In a magnetic rodless cylinder, this pole ring gathers the flux of ring magnets (9.3 mm outside, 3.65 mm bore, 4 mm thick) that face it with like poles, and turns it outward through the tube's wall. Four of them alternate with three magnets on a 3.5 mm shaft, clamped with about 420 N, and must repeat every 5.5 mm to face the poles outside. The tube's bore is 10 mm. Guide play can bring the piston 0.1 mm off centre, and the ring must never touch the wall. The air is filtered but may be damp; 40,000 are needed a year.

The ring has to carry as much flux as possible, so it is soft steel, DC01. At 40,000 a year a plain washer is blanked from strip. Zinc plating protects it from damp air.

The 5.5 mm repeat less a 4 mm magnet leaves 1.5 mm of thickness. Errors add up over four rings, so the faces are ground after blanking.

The outside is 9.5 mm, 0.25 mm from the wall. Guide play takes 0.1 mm of that and play on the shaft a little more, which still leaves about 0.1 mm. A larger ring would hold harder but risk scraping the bore. It also stands 0.1 mm proud of a centred magnet all round, so that the steel, not the brittle magnet, is nearest to the tube.

The 3.55 mm bore fits the shaft with 0.05 mm of play and centres the ring. The edges carry no chamfer, which keeps the pole face at its full width.

The part in CadQuery (millimetres):

```python
"""Inner yoke."""

import cadquery as cq

SLIP = 0.05  # play of a turned or ground pilot in its bore
YOKE_T = 1.5
INNER_YOKE_D = 9.5
SHAFT_D = 3.5
SOCKET_D = SHAFT_D + SLIP

yoke = (
    cq.Workplane("XY")
    .circle(INNER_YOKE_D / 2)
    .circle(SOCKET_D / 2)
    .extrude(YOKE_T)
)

result = yoke
```
